The left armrest of a small robot chair needs a front support. Datum: centre of the post's foot on the seat; x to the right, y to the rear, z up.
- It stands on a 12 mm wooden seat panel that can be drilled from below. The panel's front and left edges lie 10 from the datum, and the post must not pass them.
- The armrest is 10 thick and 30 wide. Its underside crosses the post's axis at z 143 and falls 3 degrees to the rear.
- Lifting the chair by the armrest pulls up to 80 N on the post; a knock pushes its top sideways with 20 N.
- It must not turn on its foot.
- It is in plain view and handled by pupils. 30 a year.

Seat edges 10 mm from the axis allow a post 20 mm square, and I use all of it. A 20 N knock at the top gives 20 × 143 / (20³ / 6) = 2.1 MPa, little for a hardwood. The same knock pulls about 20 × 143 / 10 = 286 N on the foot's fixing. A single 5 mm screw from below therefore gets a 3.5 mm pilot 40 mm deep, since end grain holds a thread less well than side grain.

One screw on the axis wouldn't stop the post turning. A 4 mm dowel hole, 15 mm deep, sits 5.5 mm inward and 5.5 mm to the rear, with 4 mm of wood between it and the pilot.

The top is sawn at 3 degrees so that the armrest lies flat on it. Its 2 mm pilot runs square to that slope. The long edges are eased to R1 for hands. Cherry is sawn to length and drilled in a jig.

The part in CadQuery (millimetres):

```python
"""Left post."""

import math
import cadquery as cq

PILOT = 2
PILOT_5 = 3.5
LONG_PILOT = 26
DOWEL_D = 4
EDGE_DEPTH = 15
POST_DOWEL = 5.5
POST, POST_HEIGHT, POST_PILOT, EASE = 20, 143, 40, 1
POST_Y = POST / 2
ARM_FALL = 3
POST_TOP_WAY = (0, math.sin(math.radians(ARM_FALL)), math.cos(math.radians(ARM_FALL)))

fall = POST_Y * math.tan(math.radians(ARM_FALL))
post_top = cq.Plane(origin=(0, 0, POST_HEIGHT), xDir=(1, 0, 0), normal=POST_TOP_WAY)

post = (
    cq.Workplane("YZ")
    .polyline([(-POST_Y, 0), (POST_Y, 0), (POST_Y, POST_HEIGHT - fall), (-POST_Y, POST_HEIGHT + fall)])
    .close()
    .extrude(POST / 2, both=True)
    .edges("|Z")
    .fillet(EASE)
    .copyWorkplane(cq.Workplane("XY"))
    .moveTo(0, 0)
    .circle(PILOT_5 / 2)
    .cutBlind(POST_PILOT)
    .copyWorkplane(cq.Workplane(post_top))
    .moveTo(0, 0)
    .hole(PILOT, LONG_PILOT)
    .copyWorkplane(cq.Workplane("XY"))
    .moveTo(POST_DOWEL, POST_DOWEL)
    .circle(DOWEL_D / 2)
    .cutBlind(EDGE_DEPTH)
)

result = post
```
